Under each arm of a person being raised by a patient lifter lies a foam roll, and this part is the stiff member inside it. It is fixed to a flat steel strap, 54 mm long, that stands beside it and leans 20° from the vertical with its foot toward the user. From the strap's middle, the roll reaches 58 mm up and 70 mm down along the strap, then turns forward to run about level for 310 mm. The foam there is 102 mm in diameter. Half the user, 490 N, rests on the roll, at worst near its tip. The yearly number is 1,000.

With the load at the tip, the member is bent by 490 N × 0.294 m = 144 N m where it leaves the strap. A 22.2 × 2.4 mm tube of S355 sees about 215 MPa there, against a yield of 355 MPa; mild steel at 235 MPa would have almost nothing in hand.

One bend of 67° in a tube bender gives the whole shape. The forward part then falls by 3° toward its tip when the strap leans 20°. The bend's radius is 55 mm, about 2.5 times the diameter. It starts 34 mm below the strap's middle, so the strap's whole length lies against straight tube for welding. The tube stops 20 mm short of the foam's top and 30 mm short of its tip, which keeps its hard ends away from the user.

The model, in CadQuery:

```python
"""Core. The tube that carries the user inside an underarm roll

y runs up along the strap, from the strap's middle; forward is -z. The origin lies 45 behind the middle line of the tube's upright part.
"""

import math
import cadquery as cq

CORE_D = 22.225
CORE_WALL = 2.4
CORE_TOP = 38
CORE_L = 280
CORE_BEND = 55
ROLL_Z = -45
ROLL_ELBOW = -70
ROLL_ANGLE = 67


def polar(r, angle, about=(0, 0)):
    return about[0] + r * math.cos(math.radians(angle)), about[1] + r * math.sin(math.radians(angle))


def elbow(top, length, bend):
    """The middle line of a core or roll, in the plane x = 0."""
    corner = (ROLL_ELBOW, ROLL_Z)
    setback = bend * math.tan(math.radians(ROLL_ANGLE / 2))
    return (
        cq.Workplane("YZ")
        .moveTo(top, ROLL_Z)
        .lineTo(ROLL_ELBOW + setback, ROLL_Z)
        .tangentArcPoint(polar(setback, 180 + ROLL_ANGLE, corner), relative=False)
        .lineTo(*polar(length, 180 + ROLL_ANGLE, corner))
    )


path = elbow(CORE_TOP, CORE_L, CORE_BEND)
d = CORE_D
wall = CORE_WALL

result = (
    cq.Workplane("XZ", origin=(0, CORE_TOP, ROLL_Z))
    .circle(d / 2)
    .circle(d / 2 - wall)
    .sweep(path)
)
```
